Two joints of a robot, the claw's roll and the camera's pan, use the same turning unit. Its spindle is needed 120 times a year, two to a robot. Distances run forward from the back of the unit's housing.

- Ball bearings 30 × 42 × 7 at 14 to 21 and 42 to 49.
- Shaft seal for a 35 mm diameter at 49 to 53; the housing ends at 54.
- A gear with a 14 mm bore, from 6 to 13.9, held by four M3 screws on a 22 mm circle. It must not press on the bearing.
- A slip ring's 7.9 mm rotor enters from behind as far as 12, and its wires go on forward.
- The driven part sits on a face at 62 with four M5 screws on a 40 mm circle. The claw's motor, 24.95 mm in diameter, reaches 30 back from that face.
- Worst load: 15.7 N m of bending at the front bearing, 4.5 N m of torque. Wet outside.

A motor has to fit inside a shaft that fits inside a 30 mm bearing. A 25 mm bore leaves a 2.5 mm wall, and in bending that is ample: 15,700/1,372 = 11 MPa.

The bore runs back to 24, which leaves 8 mm behind the motor for its wires. From there an 8 mm hole takes the slip ring's rotor.

I turn the piece from 303 stainless, because the 35 mm seat runs under a wet seal and can't be painted. The step to 35 mm also stops the front bearing.

The spindle goes in from the front, through the seal, and a sharp edge on that step would cut the seal's lip and let water in. The edge therefore has a chamfer 1 mm deep and 1.7 mm long, polished smooth. It ends at 50.7, short of the lip, which runs at 52 to 53, and leaves a face 33 mm across to stop the bearing.

At the rear, the shoulder for the gear lies at 13.9, just 0.1 mm proud of the bearing. The gear's screws therefore clamp it to the spindle and don't squeeze the bearing. A 13.96 mm spigot centres the gear.

The front flange is 50 mm across and 7 mm thick, tapped right through for the M5 screws. It starts 1 mm clear of the housing.

The model, in build123d:

```python
"""Spindle."""

import math
from build123d import *

HEAD = (58, 78, 54)
FLANGE_Z = 62
FLANGE_D = 50
HEAD_BEARING_Z = (14, 42)
GEAR_Z = 6
SPINDLE_BORE = 25
GEAR_SEAT_Z = HEAD_BEARING_Z[0] - 0.1  # the gear is clamped to the spindle's shoulder, not to the bearing
PRESS = 0.01
Z = Vector(0, 0, 1)


def polar(r, angle, about=(0, 0)):
    return (about[0] + r * math.cos(math.radians(angle)), about[1] + r * math.sin(math.radians(angle)))


def bolt_circle(d, count, start=0):
    return [polar(d / 2, start + 360 * k / count) for k in range(count)]


FLANGE_SCREWS, GEAR_SCREWS = bolt_circle(40, 4, 45), bolt_circle(22, 4, 45)


def holes(mouths, d, depth, way=Z, lead_in=0):
    """Holes from their mouths along way; a mouth given as (x, y) lies on z = 0."""
    planes = [Plane(Vector(mouth), z_dir=way) for mouth in mouths]
    add([Solid.make_cylinder(d / 2, depth, plane) for plane in planes], mode=Mode.SUBTRACT)
    if lead_in:
        add([Solid.make_cone(d / 2 + lead_in, d / 2, lead_in, plane) for plane in planes], mode=Mode.SUBTRACT)


def outline(points, radius=0):
    with BuildSketch() as sketch:
        area = sum(a[0] * b[1] - a[1] * b[0] for a, b in zip(points, [*points[1:], points[0]]))
        Polygon(*(points if area > 0 else points[::-1]), align=None)
        if radius:
            fillet(sketch.vertices(), radius)
    return sketch.sketch


def stepped(outside, inside=(), start=0, edge=0.5):
    """Half section of a turned piece along z, from steps (diameter, z of its end), with lead-in chamfers at both ends."""
    def side(steps, sign):
        points, z = [], start
        for d, end in steps:
            points += [(d / 2, z), (d / 2, end)]
            z = end
        (r0, z0), (r1, z1) = points[0], points[-1]
        first = [(r0 - sign * edge, z0), (r0, z0 + edge)] if r0 and edge else [points[0]]
        last = [(r1, z1 - edge), (r1 - sign * edge, z1)] if r1 and edge else [points[-1]]
        return first + points[1:-1] + last
    return Plane.XZ * outline(side(outside, 1) + side(inside or [(0, outside[-1][1])], -1)[::-1])


with BuildPart() as part:
    revolve(stepped([(13.96, GEAR_SEAT_Z), (30 + PRESS, HEAD_BEARING_Z[1] + 7), (35, HEAD[2] + 1), (FLANGE_D, FLANGE_Z)],
                    [(8, 24), (SPINDLE_BORE, FLANGE_Z)], GEAR_Z))
    step = HEAD_BEARING_Z[1] + 7
    lead_in = [(35 / 2 - 1, step), (35 / 2, step), (35 / 2, step + 1.7)]  # polished, as it opens the seal's lip
    revolve(Plane.XZ * outline(lead_in), mode=Mode.SUBTRACT)
    holes([(x, y, GEAR_SEAT_Z) for x, y in GEAR_SCREWS], 3, 8)
    holes([(x, y, FLANGE_Z) for x, y in FLANGE_SCREWS], 5, FLANGE_Z - HEAD[2] - 1, -Z)

result = part.part
```
